Six level members in each rack cabinet carry the mounting rails, 18,000 a year. Each one fits between two upright tubes 680 mm apart, and its outer side lies against the lips of two sheet posts. The rails bolt to its inner side, 20 mm further in, anywhere up to 325 mm from the middle in 25 mm steps. They use M6 cage nuts, which need 9.5 mm square holes in sheet of 0.7 to 1.6 mm, and their screws end 10 mm behind that inner side. On the upper members a side panel's lock cam must also catch behind the outer edge, from 21 mm above the centre line. The cabinet holds 500 kg, so each member carries about 820 N, shared by a front and a rear rail.

A hat section in 1.5 mm DC01 puts a flat face where the rails need it and open space behind for nuts and screws. The crown is 30 mm high and stands 20 mm off the posts. It has 27 square holes at 25 mm, punched at 9.6 mm so that they are about 9.5 mm once powder coated.

The 14 mm brims give a lap for welding to the posts and bring the height to 58 mm. On the upper beams the lock's cam catches 8 mm of brim.

The weight acts along the hat's broad direction, where the second moment of area is about 34,000 mm⁴. With both rails at midspan, 820 × 680 / 4 gives 139 N·m and about 119 MPa. The twist from the load's 20 mm offset comes on top, so a load test should confirm it. The beam is cut to 680 mm and welded to the tubes at its ends.

The model, in FreeCAD:

```python
"""Beam, laid down: its length along y, its height in the cabinet along x, its inner side facing up on z = 0."""

import FreeCAD as App
import Part
from FreeCAD import Vector

BEND_R = 2  # inside radius, or the thickness if that is more
DEPTH = 800
CABINET_T = 1.5
TUBE = 30
FRAME_SETBACK = 30
FRAME_Y = DEPTH / 2 - FRAME_SETBACK - TUBE / 2
BEAM_L, BEAM_CROWN, BEAM_BRIM, BEAM_D = 2 * FRAME_Y - TUBE, 30, 14, 20  # from frame to frame
CAGE = 9.6
RAIL_STEP = 25
RAIL_STEPS = 27


def bend_r(t):
    return max(BEND_R, t)


def mirrored(half):
    return [(-x, y) for x, y in half[::-1]] + half


def edges_at(shape, corners):
    """The lengthwise edges that run through these corners of the profile."""
    middles = [Vector(x, 0, z) for x, z in corners]
    return [e for e in shape.Edges if any((e.CenterOfMass - m).Length < 1e-4 for m in middles)]


t = CABINET_T
crown, brim = BEAM_CROWN / 2, BEAM_CROWN / 2 + BEAM_BRIM
upper = mirrored([(crown, 0), (crown, t - BEAM_D), (brim, t - BEAM_D)])
lower = mirrored([(crown - t, -t), (crown - t, -BEAM_D), (brim, -BEAM_D)])

profile = [Vector(x, -BEAM_L / 2, z) for x, z in upper + lower[::-1]]
beam = Part.Face(Part.makePolygon(profile + profile[:1])).extrude(Vector(0, BEAM_L, 0))

# insides of the bends, then their outsides
beam = beam.makeFillet(bend_r(t), edges_at(beam, upper[1::3] + lower[2:4]))
beam = beam.makeFillet(bend_r(t) + t, edges_at(beam, upper[2:4] + lower[1::3]))

cages = []
for i in range(RAIL_STEPS):
    y = (i - (RAIL_STEPS - 1) / 2) * RAIL_STEP
    cages.append(Part.makeBox(CAGE, CAGE, t, Vector(-CAGE / 2, y - CAGE / 2, -t)))

result = beam.cut(cages)
Part.show(result)
```
